This wall closes one side of a field rover's hull, from the slanted front to the axle, against dust, spray and vine shoots. From the hull's centreline, the axle and mid-height: the outer face follows a line that leaves (126, -410) at 48 degrees to the axle until it is 370 mm out, then runs straight back to the axle, where the next wall begins. The nose wall's wing lies behind the slanted part, with three M8 screws 184 mm along that line at 29 mm pitch. A wheel plate backs the straight part at 367 mm out, with two M8 screws at -24, ±22 high. Squeezed foam above and below leaves 83 mm of height. The rover has a left and a right side, and 120 walls are made a year.

A skin with five screws and one change of direction is a job for laser and brake. I use 3 mm 5052-H32, which also fills the 3 mm between the wheel plate and the hull's outline. Powder coat protects the outside.

There is a single bend of 42 degrees, at 370 mm out and 139 mm from the axle line, with an inside radius of 4 mm. The slanted end runs 14 mm past the lap's screws, enough to cover the joint and hold sealant. The other end stops 0.2 mm short of the axle line, so that it cannot push against its neighbour.

The wall is 83 mm high and every hole is placed evenly about mid-height. Turned over, the same piece therefore fits the other side. The 9 mm holes give the M8 screws 0.5 mm of play all round, which takes up an error in the bend's place. An error in its angle moves the lap along the screws instead, by 3 mm a degree, and the sheet springs that far under less than 10 N.

CAD program (build123d, mm):

```python
"""Flank wall."""

from math import cos, radians, sin
from build123d import *

SHEET, SHEET_R = 3, 4  # hull sheet and its inside bend radius
GASKET_GAP = 3
CLEAR = {3: 3.4, 4: 4.5, 5: 5.5, 6: 6.6, 8: 9}  # ISO 273 clearance holes
FLOOR_Z, DECK_Z = 70, 165
FRAME_H = DECK_Z - FLOOR_Z - 2 * SHEET
WALL_H = FRAME_H - 2 * GASKET_GAP
HALF_W, NOSE_X, NOSE_Y = 370, 126, -410
SLANT = 48  # degrees between the slanted part and the axle
RUN = cos(radians(SLANT))
RISE = sin(radians(SLANT))
CORNER_Y = NOSE_Y + (HALF_W - NOSE_X) * RISE / RUN
LAP_S, LAP = 184, 28  # middle and width of the lap in the slanted wall, from the nose corner
COLUMN = (-29, 0, 29)  # heights of the wall screws about the middle
TAB_ROWS = (-22, 22)
WHEEL_BOLT_Y = 24


def upright(point, way):
    """A place on an upright wall: z points out of it, y up."""
    return Plane(origin=point, x_dir=(-way[1], way[0], 0), z_dir=way).location


def fore(side, s, z, depth=0):
    """On a slanted front wall, s from the nose corner and depth behind the outline."""
    return upright((side * (NOSE_X + s * RUN - depth * RISE), NOSE_Y + s * RISE + depth * RUN, z), (side * RISE, -RUN, 0))


SIDES = (1, -1)
LAP_BOLTS = [fore(side, LAP_S, z) for side in SIDES for z in COLUMN]
WHEEL_BOLTS = [upright((side * HALF_W, y, z), (side, 0, 0)) for side in SIDES for y in (-WHEEL_BOLT_Y, WHEEL_BOLT_Y) for z in TAB_ROWS]


def bent(points, t=SHEET, r=SHEET_R):
    """Section of a bent sheet: one face runs through the points, and the metal lies to their left."""
    outer = [Vector(p) for p in points]
    lefts = [(b - a).normalized().rotate(Axis.Z, 90) for a, b in zip(outer, outer[1:])]
    mitres = [lefts[0], *((a + b) / (1 + a.dot(b)) for a, b in zip(lefts, lefts[1:])), lefts[-1]]
    inner = [p + m * t for p, m in zip(outer, mitres)]
    with BuildSketch() as section:
        Polygon(*outer, *inner[::-1], align=None)
        for k in range(1, len(outer) - 1):
            turns_left = lefts[k - 1].cross(lefts[k]).Z > 0
            fillet(section.vertices().sort_by_distance(outer[k])[0], r + t if turns_left else r)
            fillet(section.vertices().sort_by_distance(inner[k])[0], r if turns_left else r + t)
    return section.sketch


def wall_holes(places, d):
    with Locations(*places):
        Hole(d / 2, 3 * SHEET)


start = fore(1, LAP_S - LAP / 2, 0).position
with BuildPart() as part:
    extrude(bent([(start.X, start.Y), (HALF_W, CORNER_Y), (HALF_W, -0.2)]), amount=WALL_H / 2, both=True)
    wall_holes(LAP_BOLTS[:3] + WHEEL_BOLTS[:2], CLEAR[8])

result = part.part
```
